To reach the cards in a flat server, a technician lifts out a steel bracket that carries them. Its card-edge connector lets go at up to 60 N. We want a handle for that, but the server's cover closes 1.4 mm above the bracket, so it has to lie flat until it is used.

The bracket is 0.8 mm sheet. Measured from the handle's middle, it has two slots in line, 3.2 mm wide, reaching from 43.4 to 50.6 mm out on either side. Below the sheet 1 mm is free. Fingers need about 15 mm under the handle. Expect a few dozen lifts in its life, in dry indoor air. Two go into each server, 6,000 a year.

With 1.4 mm of height, a rigid handle won't fit and a hinge would be tiny, so this is a flexible strap. It is 12 mm wide, 108 mm long and 1.1 mm thick, and lies 0.3 mm below the cover.

Two 3 mm pegs, 98 mm apart, sit at the outer ends of the slots. When the strap is pulled up, each slides 4 mm inward and the strap arches. A 98 mm length over a 90 mm chord rises about 16 mm, enough for fingers. The arch strains the surface by about 2 %, which PC-ABS takes for the few lifts expected.

The pegs are moulded 1.5 mm longer than the sheet is thick. Heat then forms their ends into heads 4.7 mm across and 0.6 mm high, which can't pass the 3.2 mm slots. They are staked loose, so that the pegs still slide. At 30 N a peg, the head sees 30 / (π x 3 x 0.6) = 5 MPa in shear. The arched strap also pulls each peg sideways with about 84 N, or 12 MPa in shear.

CAD program (FreeCAD, mm):

```python
"""Riser handle. A strap that lies flat; its staked pegs slide in slots, so that it arches when it is pulled."""

import FreeCAD as App
import Part
from FreeCAD import Vector

SHEET = 0.8
HANDLE_PEG = 49

as_set = True

pegs = [(0, s * HANDLE_PEG) for s in (-1, 1)]
down = Vector(0, 0, -1)

handle = Part.makeBox(12, 108, 1.1, Vector(-6, -54, 0))
handle = handle.makeFillet(3, [e for e in handle.Edges if e.BoundBox.ZLength > 1])

peg_length = SHEET + (0.6 if as_set else 1.5)
parts = [Part.makeCylinder(3 / 2, peg_length, Vector(x, y, 0), down) for x, y in pegs]
if as_set:
    parts += [Part.makeCylinder(4.7 / 2, 0.6, Vector(x, y, -SHEET), down) for x, y in pegs]

result = handle.multiFuse(parts).removeSplitter()
Part.show(result)
```
